- Job: cover the top and both sides of a 27 kg bench instrument, and lift off for service.
- Datum: x from the middle, y back from the instrument's front, z up from the bench.
- Front housing: outside 508 wide, 465 high, ending in a step at y = 115. Behind the step a lip runs 12 back, its faces at x = ±251.3 and z = 462.3.
- Base plate: edges at x = ±251.5, z = 20 to 28, with M4 threads at y = 170, 305 and 440, z = 24.
- Rear panel: outer face at y = 506; M4 nuts in its side flanges at y = 491, z = 140 and 410.
- Two people lift the instrument by the underside of the base, around y = 238.
- An earth lead with an M4 ring must connect inside the left wall.
- Indoor use, visible surface. 300 a year.

One U of 2 mm aluminium covers three sides with two bends and needs no tool of its own. It is laser cut, bent to a 3 mm inside radius and powder coated. It weighs about 3 kg: 1410 x 392.5 x 2 mm of sheet.

Outside it is 508 wide and 465 high, flush with the front housing. It starts at y = 115.5 and so laps the lip by 11.5 mm, which hides the joint. The inside clears the base by 0.5 mm a side, room for paint and bend error, and the ten screw holes are 5 mm for M4.

The sides reach down to z = 14, below the base, so a hand would lift on the sheet's edge. A notch 100 long and 10 high on each side opens the way to the base. Cut edges are broken by 0.3 mm. A 4 mm hole on the left takes a pressed earth stud. Paint would insulate the hood from its earth, so the stud is pressed in before coating, and its thread and a 12 mm circle round it on the inside are masked.

CAD program (FreeCAD, mm):

```python
"""Hood."""

import math

import FreeCAD as App
import Part
from FreeCAD import Vector

RIGHT = Vector(1, 0, 0)

WIDTH, DEPTH, BOTTOM, TOP = 508, 508, 14, 465
SHELL_Y = 115
SHEET = 2
BEND_R = 3
EDGE_BREAK = 0.3  # hood, rear panel and base are too large to tumble: their cut blanks are brushed on both sides
BASE_Z = 20
PLATE_T = 8
PANEL_Y = 506
INSIDE_X = WIDTH / 2 - SHEET
HANDHOLD_Y = 238
HANDHOLD_W = 100
ANGLE_HOLE = 15
HOOD_LOW, HOOD_REAR = [(y, BASE_Z + PLATE_T / 2) for y in (170, 305, 440)], [(PANEL_Y - ANGLE_HOLE, z) for z in (140, 410)]
HOOD_EARTH = Vector(-INSIDE_X, 160, 330)


def holes(d, depth, places):
    """Cylinders that go from their places to the left."""
    return [Part.makeCylinder(d / 2, depth, p, -RIGHT) for p in places]


def bent_line(x, y, top, r):
    """Edges that go up at x, across at the top and down at -x, with bends of radius r."""
    m = r * (1 - math.sqrt(0.5))
    a, b = Vector(x, y, top - r), Vector(x - r, y, top)
    c, d = Vector(r - x, y, top), Vector(-x, y, top - r)
    return [
        Part.LineSegment(Vector(x, y, BOTTOM), a).toShape(),
        Part.Arc(a, Vector(x - m, y, top - m), b).toShape(),
        Part.LineSegment(b, c).toShape(),
        Part.Arc(c, Vector(m - x, y, top - m), d).toShape(),
        Part.LineSegment(d, Vector(-x, y, BOTTOM)).toShape(),
    ]


def break_edges(sheet, t, size):
    """Chamfers the rims of both sides of a sheet that is t thick, but not those of its screw holes."""
    sides = [f for f in sheet.Faces if f.Area > t * sum(e.Length for e in f.Edges) / 2]
    rims = [e for f in sides for e in f.Edges]
    # the sides share the edges along the bends
    outline = [e for e in rims if len(e.Vertexes) == 2 and sum(e.isSame(other) for other in rims) == 1]
    return sheet.makeChamfer(size, outline)


start, half = SHELL_Y + 0.5, WIDTH / 2

outside = bent_line(half, start, TOP, BEND_R + SHEET)
inside = bent_line(INSIDE_X, start, TOP - SHEET, BEND_R)
feet = [
    Part.LineSegment(Vector(x, start, BOTTOM), Vector(x_inside, start, BOTTOM)).toShape()
    for x, x_inside in ((half, INSIDE_X), (-half, -INSIDE_X))
]
section = Part.Face(Part.Wire(Part.sortEdges(outside + inside + feet)[0]))
hood = section.extrude(Vector(0, DEPTH - start, 0))

screw_holes = holes(5, WIDTH, [Vector(half, y, z) for y, z in HOOD_LOW + HOOD_REAR])
earth_hole = holes(4, SHEET, [HOOD_EARTH])

handhold = Part.makeBox(
    2 * WIDTH, HANDHOLD_W, 2 * BASE_Z + PLATE_T,
    Vector(-WIDTH, HANDHOLD_Y - HANDHOLD_W / 2, -BASE_Z - PLATE_T / 2),
)
handhold = handhold.makeFillet(6, [e for e in handhold.Edges if e.Length > WIDTH])

hood = hood.cut(screw_holes + earth_hole + [handhold]).removeSplitter()
hood = break_edges(hood, SHEET, EDGE_BREAK)

result = hood
Part.show(result)
```
